Dust must stay out of the connector box on a robot's base. Its rear is closed by a steel plate, 226 × 86 mm with 4 mm corners, over a window of 186 × 60 mm in a milled face. I need the seal between them.

Eight M4 screws hold the plate. From its centre they stand at 28 and 84 mm to either side, 37 mm above and below. The milled face also has four 11 mm counterbores for the box's own screws, 102 mm to either side of that centre and 39 mm above and below; they run out 1.5 mm past the plate's edge. The joint should close to 0.8 mm. A fitter takes the plate off now and then to change a battery, so the seal should stay in one piece and go back in. Expect 5 to 40 °C, some oil on the fitter's hands, and no spray. One per robot, 500 robots a year.

A flat joint with eight screws needs only a flat frame, die-cut from NBR sheet, which stands oil. The sheet is 1 mm thick and is squeezed to 0.8 mm, or 20%.

The frame follows the plate's outline and the window: 20 mm wide at the ends and 13 mm along the top and bottom. That is broad enough to handle without tearing. The screws pass through the frame in 4.5 mm holes, so they also locate it while the plate goes back on. Each hole keeps 3.75 mm of rubber to the outer edge. On the window side a round pad of 7.3 mm radius about each screw gives 5 mm. At the corners the frame bridges the four counterbores, which dust can enter from the plate's edge; 8.9 mm of rubber still lies between each of them and the window.

The holes are the same about both centre lines, so it can be put in either way round.

The part in FreeCAD (millimetres):

```python
"""Plate gasket."""

import FreeCAD as App
import Part
from FreeCAD import Vector

GASKET_SHEET = 1
CLEAR = {3: 3.4, 4: 4.5, 5: 5.5, 6: 6.6, 8: 9, 10: 11, 16: 18}
PLATE_W = 226
PLATE_H = 86
WINDOW = (186, 60)


def oblong(x0, x1, y0, y1, radius, thickness):
    """A rectangular sheet with rounded corners."""
    box = Part.makeBox(x1 - x0, y1 - y0, thickness, Vector(x0, y0, 0))
    return box.makeFillet(radius, [e for e in box.Edges if e.BoundBox.ZLength > thickness / 2])


def discs(r, holes, thickness):
    return [Part.makeCylinder(r, thickness, Vector(x, y, 0)) for x, y in holes]


PLATE_HOLES = [(x, y) for x in (-84, -28, 28, 84) for y in (-37, 37)]


def gasket(outer, inner, holes, screw, thickness):
    # the window leaves a land around each screw
    window = inner.cut(discs(screw + 3.3, holes, thickness))
    return outer.cut(window).cut(discs(CLEAR[screw] / 2, holes, thickness))


thickness = GASKET_SHEET
outer, inner = (oblong(-w / 2, w / 2, -h / 2, h / 2, 4, thickness) for w, h in ((PLATE_W, PLATE_H), WINDOW))

result = gasket(outer, inner, PLATE_HOLES, 4, thickness)
Part.show(result)
```
